Body of an 80 mm servo motor. Datum: mounting face on the shaft axis, distances rearwards, viewed from behind with the socket up.

- Machine: 80 mm square flange, pilot 70 h7 x 3, four M6 socket screws with washers on a 90 mm circle, fitted from behind.
- Shaft seal: 28 x 5, from -2.8.
- Front bearing: 42 x 12, from 5, with a 2 mm spring washer before it. Its outer ring floats but mustn't creep.
- Stator: 74.08 across, from 23 to 65, potted in resin afterwards. Its insulated coil ends reach forward to 16.5, within 34.1 of the axis.
- Rear shield: joint at 85, spigot 75 x 5, four M3 at (±35.5, ±20), 2 mm dowel at (20, -35.5).
- Power socket: centre x -9.5, 73 back, seat 42 above the axis; skirt 15 x 13, 3 deep, leads inward; two M2, 22 apart, one of which clamps the earth contact onto the bare seat.

The bearing carries 556 N across, the stator 7.2 N m. 85 W leaves through the flange. IP65. 30,000 a year.

Flange, bearing hub and body come as one A380 die casting, which suits the volume and carries heat to the flange. It is then turned from both ends, milled at the socket's seat, and drilled.

The body is flush with the 80 mm square, with 3 mm of wall at the flats over the stator. A relief along each corner has its floor 39.75 mm from the axis, so a 10 mm screw head passes with 0.25 to spare. Behind the flange it is 1 mm deeper for the washer.

The 74 mm bore grips the stator by 0.08 mm. Aluminium outgrows steel, and that grip is gone near 130 C, so four cast ribs in front of the stack key the resin.

A groove in the bearing seat takes an O-ring against creep. The socket's window fits between the stack and the shield's spigot, and its M2 holes are blind to keep water out.

The weak spot is the pilot's root, 1.2 mm thick, which needs a load test.

CAD program (CadQuery, mm):

```python
"""Housing."""

import math
import cadquery as cq

FRAME = 80
FLANGE_T = 8
CORNER_CLIP = 6.5
BOLT_PCD, BOLT_HOLE = 90, 6.6
PILOT_D, PILOT_H, PILOT_UNDER = 70, 3, 0.015
FLANGE_BREAK = 0.3
HOUSING_L = 85
FLAT_W = 49
RELIEF_D, RELIEF_SLOPE = 79.5, 3  # an ISO 4762 M6 head passes all along
BOLT_ROOM_D, BOLT_ROOM_FLAT, BOLT_ROOM_END = 77.5, 48, 21  # an ISO 7089 M6 washer lies flat behind the flange
EDGE_R, RELIEF_R, CORNER_R = 1, 2, 2
STOCK = 0.5  # left on faces that are machined
SEAT_DRAFT, DEEP_DRAFT, DRAFT_OUT, DRAFT_IN, CAST_R = 0.6, 1.1, 2, 3, 1.5
LEAD = 0.5  # lead-in of bores and spigots
FRONT_BEARING, FRONT_BEARING_Z = (20, 42, 12), 5
SEAL, SEAL_Z = (20, 28, 5), -2.8
H6 = 0.01
WAVE_ROOM = 2
FRONT_SEAT_Z = FRONT_BEARING_Z - WAVE_ROOM
BEARING_END = FRONT_BEARING_Z + FRONT_BEARING[2]
CREEP_GROOVE_DEPTH = 1.25
CREEP_RING_Z = FRONT_BEARING_Z + FRONT_BEARING[2] / 2
FRONT_WALL = 4
HUB_D, HUB_END = 49, BEARING_END - 1
RIBS, RIB_W, RIB_R = 4, 3, 34.2  # the stator's teeth stop on their ends, and they key the potting
SEAL_STOP_D = 24
SPIGOT_D = 75
SHEET, SHEETS = 0.5, 84
STACK_Z = 23
STATOR_D = 74
STACK_L = SHEET * SHEETS
STACK_END = STACK_Z + STACK_L
UNDERCUT_W, UNDERCUT = 1.5, 0.25
SHIELD_SCREWS = [(x, y) for x in (-35.5, 35.5) for y in (-20, 20)]
DOWEL_AT = (20, -35.5)
DOWEL_D = 2
DOWEL_DEPTH = 3.5
GROOVE_W = 2
POWER_X, POWER_Z, PAD_H, PAD_RIM = -9.5, 73, 2, 0.4
POWER_BASE = (27, 22, 2.5)
POWER_SCREW_SPAN = 22
POWER_WINDOW = (15.2, 13.2)
WINDOW_R = 2
WINDOW_DEPTH = 10
PAD_Y = FRAME / 2 + PAD_H
METRIC = {2: (0.4, 1.6, 2.4), 2.5: (0.45, 2.05, 2.9), 3: (0.5, 2.5, 3.4), 6: (1, 5, 6.6)}
SHIELD_THREAD = (8, 10)
POWER_THREAD = (3.1, 3.7)


def tan(angle):
    return math.tan(math.radians(angle))


def polar(radius, angle):
    return radius * math.cos(math.radians(angle)), radius * math.sin(math.radians(angle))


def turned(corners, angle):
    """Corners (x, y) or (x, y, radius), turned about the axis."""
    cos, sin = polar(1, angle)
    return [(x * cos - y * sin, x * sin + y * cos, *radius) for x, y, *radius in corners]


def around(corners, count):
    return [corner for k in range(count) for corner in turned(corners, 360 * k / count)]


def both_sides(corners):
    return [(x, -y, *radius) for x, y, *radius in reversed(corners)] + corners


def rounded(corners):
    """A face through corners (x, y), or (x, y, radius) where one is rounded."""
    points = [c[:2] for c in corners]
    face = cq.Sketch().polygon([*points, points[0]])
    for x, y, radius in (c for c in corners if len(c) == 3):
        face = face.reset().vertices(cq.selectors.NearestToPointSelector((x, y, 0))).fillet(radius)
    return face.reset()


def revolved(corners):
    """A profile of (radius, z) corners, revolved about z."""
    return cq.Workplane("XZ").placeSketch(rounded(corners)).revolve(360, (0, 0, 0), (0, 1, 0))


def prism(outline, z, end):
    return cq.Workplane("XY", origin=(0, 0, z)).placeSketch(outline).extrude(end - z)


def drafted(plane, width, height, radius, depth, draft):
    """A rounded rectangle that narrows away from its plane."""
    inset = depth * tan(draft)
    foot = cq.Sketch().rect(width, height).vertices().fillet(radius).reset()
    end = cq.Sketch().rect(width - 2 * inset, height - 2 * inset).vertices().fillet(radius - inset).reset()
    return cq.Workplane(plane).placeSketch(foot, end.moved(cq.Location((0, 0, depth)))).loft(ruled=True)


def drilled(d, depth, thread, thread_depth, point=140):
    """The room that a drill leaves below z = 0, and a tap after it."""
    mouth = [(thread / 2, 0), (thread / 2, -thread_depth), (d / 2, -thread_depth)]
    return revolved([(0, 0), *mouth, (d / 2, -depth), (0, -depth - d / 2 * tan(90 - point / 2))])


def tapped(size, depths, point=140):
    return drilled(METRIC[size][1], depths[1], size, depths[0], point)


def reamed(d, depth):
    return drilled(d - 0.2, depth + 1, d, depth)


def body_outline(relief_d=RELIEF_D, flat_w=FLAT_W):
    """Four flats, and a relief along each corner for the mounting bolts."""
    flank = lambda x: flat_w / 2 + (FRAME / 2 - x) * tan(RELIEF_SLOPE)
    foot = (relief_d / math.sqrt(2) - flank(0)) / (1 - tan(RELIEF_SLOPE))
    return rounded(around(both_sides([(FRAME / 2, flat_w / 2, EDGE_R), (foot, flank(foot), RELIEF_R)]), 4))


def flange_outline():
    return (
        cq.Sketch()
        .rect(FRAME, FRAME)
        .vertices()
        .chamfer(CORNER_CLIP)
        .reset()
        .vertices()
        .fillet(CORNER_R)
        .reset()
    )


HOUSING_FLOOR, CAST_END = FRONT_WALL - PILOT_H, HOUSING_L + STOCK
BOLT_ANGLES = (45, 135, 225, 315)
MOUTH_R, CAST_SEAT_R = SPIGOT_D / 2 - 0.35, FRONT_BEARING[1] / 2 - 0.3
CHAMBER_R = MOUTH_R - (CAST_END - HOUSING_FLOOR) * tan(DEEP_DRAFT)
HOUSING_ROOM = [(0, FRONT_SEAT_Z + STOCK), (CAST_SEAT_R - (HUB_END - FRONT_SEAT_Z) * tan(DRAFT_IN), FRONT_SEAT_Z + STOCK, 1), (CAST_SEAT_R, HUB_END),
                (HUB_D / 2, HUB_END, CAST_R), (HUB_D / 2 + (HUB_END - HOUSING_FLOOR) * tan(DRAFT_IN), HOUSING_FLOOR, CAST_R), (CHAMBER_R, HOUSING_FLOOR, CAST_R),
                (MOUTH_R, CAST_END), (0, CAST_END)]
HOUSING_NOSE = [(0, -PILOT_H), (SEAL[1] / 2 - 0.3, -PILOT_H), (SEAL[1] / 2 - 0.7, SEAL_Z + SEAL[2] - STOCK, 1), (0, SEAL_Z + SEAL[2] - STOCK)]


def at_rib_foot(edge):
    """Whether a rib meets the chamber's wall or floor in this edge."""
    center = edge.Center()
    reach = max(abs(center.x), abs(center.y))
    on_floor = center.z < HOUSING_FLOOR + CAST_R
    on_wall = reach > CHAMBER_R - 0.2
    return 0 < center.z < STACK_Z and reach > RIB_R - 1 and (on_floor or on_wall)


def housing_core():
    """The room inside the casting, with a rib behind each flat."""
    core = revolved(HOUSING_ROOM)
    rib_h = STACK_Z + STOCK
    spread = rib_h * tan(DEEP_DRAFT)
    rib_plane = cq.Plane((RIB_R + 2.5, 0, 0), (1, 0, 0), (0, 0, 1))
    rib = drafted(rib_plane, 5 + 2 * spread, RIB_W + 2 * spread, 0.8 + spread, rib_h, DEEP_DRAFT)
    for k in range(RIBS):
        core = core.cut(rib.rotate((0, 0, 0), (0, 0, 1), 360 * k / RIBS))
    return core.edges().filter(at_rib_foot).fillet(0.8)


def below_flange_back():
    """The room under the flange's back, which falls from the middle to both sides."""
    ridge = FLANGE_T + polar(BOLT_PCD / 2, BOLT_ANGLES[0])[1] * tan(SEAT_DRAFT)
    eaves = ridge - FRAME * tan(SEAT_DRAFT)
    return (
        cq.Workplane("YZ")
        .polyline([(-FRAME, -FLANGE_T), (FRAME, -FLANGE_T), (FRAME, eaves), (0, ridge), (-FRAME, eaves)])
        .close()
        .extrude(FRAME, both=True)
    )


def housing_casting():
    """Flange and body in one. A slide draws off each flat, so the flats need no draft."""
    casting = (
        prism(flange_outline(), -STOCK, FLANGE_T + STOCK)
        .faces("<Z")
        .edges()
        .chamfer(FLANGE_BREAK + STOCK)
        .intersect(below_flange_back())
        .union(prism(body_outline(BOLT_ROOM_D, BOLT_ROOM_FLAT), FLANGE_T - 1, BOLT_ROOM_END))
        .union(prism(body_outline(), BOLT_ROOM_END, CAST_END))
    )

    pad_plane = cq.Plane((POWER_X, FRAME / 2, POWER_Z), (1, 0, 0), (0, 1, 0))
    pad = drafted(pad_plane, POWER_BASE[0] + 2 * PAD_RIM, POWER_BASE[1] + 2 * PAD_RIM, 3, PAD_H + STOCK, DRAFT_IN)
    window_plane = cq.Plane((POWER_X, PAD_Y + STOCK, POWER_Z), (1, 0, 0), (0, -1, 0))
    window = drafted(window_plane, POWER_WINDOW[0] + 0.4, POWER_WINDOW[1] + 0.4, WINDOW_R, WINDOW_DEPTH + STOCK, DRAFT_IN)
    casting = casting.union(pad).cut(window)

    pilot = PILOT_D / 2 + STOCK
    casting = (
        casting
        .union(revolved([(0, -PILOT_H), (pilot - 0.2, -PILOT_H), (pilot, -STOCK, 0.8), (pilot + 2, -STOCK), (pilot + 2, 0), (0, 0)]))
        .cut(revolved(HOUSING_NOSE))
        .cut(housing_core())
    )

    # Pins core the bolt holes, from the mounting face.
    for angle in BOLT_ANGLES:
        pin = cq.Solid.makeCone(
            BOLT_HOLE / 2 + (FLANGE_T + STOCK) * tan(DRAFT_OUT),
            BOLT_HOLE / 2 - STOCK * tan(DRAFT_OUT),
            FLANGE_T + 2 * STOCK,
            pnt=cq.Vector(*polar(BOLT_PCD / 2, angle), -STOCK),
        )
        casting = casting.cut(cq.Workplane(obj=pin))
    return casting


PILOT_R, FRONT_SEAT_R = (PILOT_D - PILOT_UNDER) / 2, (FRONT_BEARING[1] + H6) / 2
HOUSING_FACE = [(PILOT_R - LEAD - 0.1, -PILOT_H - 0.1), (PILOT_R, -PILOT_H + LEAD), (PILOT_R, 0), (54, 0)]
HOUSING_SEAL_SEAT = [(SEAL[1] / 2 + LEAD + 0.1, -PILOT_H - 0.1), (SEAL[1] / 2, -PILOT_H + LEAD), (SEAL[1] / 2, SEAL_Z + SEAL[2]),
                     (SEAL_STOP_D / 2, SEAL_Z + SEAL[2]), (SEAL_STOP_D / 2, FRONT_SEAT_Z + 1)]
HOUSING_BORE = [(SPIGOT_D / 2 + 0.4, HOUSING_L), (SPIGOT_D / 2, HOUSING_L - 1), (SPIGOT_D / 2, STACK_END + 2),
                (STATOR_D / 2, STACK_END + 0.5), (STATOR_D / 2, STACK_Z), (RIB_R - 0.5, STACK_Z)]
HOUSING_BEARING_SEAT = [(FRONT_SEAT_R + LEAD + 0.1, HUB_END + 0.1), (FRONT_SEAT_R, HUB_END - LEAD), (FRONT_SEAT_R, FRONT_SEAT_Z), (SEAL_STOP_D / 2 - 1, FRONT_SEAT_Z)]


def inside(contour):
    """The room between a bored contour and the axis."""
    return revolved([(0, contour[0][1]), *contour, (0, contour[-1][1])])


def make_housing():
    # The pad and the open end are faced to size.
    faced = cq.Workplane("XY", origin=(0, -FRAME, -2 * PILOT_H)).box(
        2 * FRAME, FRAME + PAD_Y, HOUSING_L + 2 * PILOT_H, centered=(True, False, False)
    )
    housing = housing_casting().intersect(faced)
    housing = housing.cut(revolved([*HOUSING_FACE, (HOUSING_FACE[-1][0], HOUSING_FACE[0][1])]))
    for contour in (HOUSING_SEAL_SEAT, HOUSING_BORE, HOUSING_BEARING_SEAT):
        housing = housing.cut(inside(contour))

    undercut = cq.Workplane("XY", origin=(0, 0, STACK_Z)).circle(STATOR_D / 2 + UNDERCUT).extrude(UNDERCUT_W)
    creep_groove = (
        cq.Workplane("XY", origin=(0, 0, CREEP_RING_Z - GROOVE_W / 2))
        .circle(FRONT_BEARING[1] / 2 + CREEP_GROOVE_DEPTH)
        .extrude(GROOVE_W)
    )
    housing = housing.cut(undercut).cut(creep_groove)

    shield_hole = tapped(3, SHIELD_THREAD)
    for x, y in SHIELD_SCREWS:
        housing = housing.cut(shield_hole.translate((x, y, HOUSING_L)))
    housing = housing.cut(reamed(DOWEL_D, DOWEL_DEPTH).translate((*DOWEL_AT, HOUSING_L)))

    power_hole = tapped(2, POWER_THREAD, point=180).rotate((0, 0, 0), (1, 0, 0), -90)  # blind, as they lie outside the gasket
    for side in (-1, 1):
        housing = housing.cut(power_hole.translate((POWER_X + side * POWER_SCREW_SPAN / 2, PAD_Y, POWER_Z)))
    return housing


result = make_housing()
```
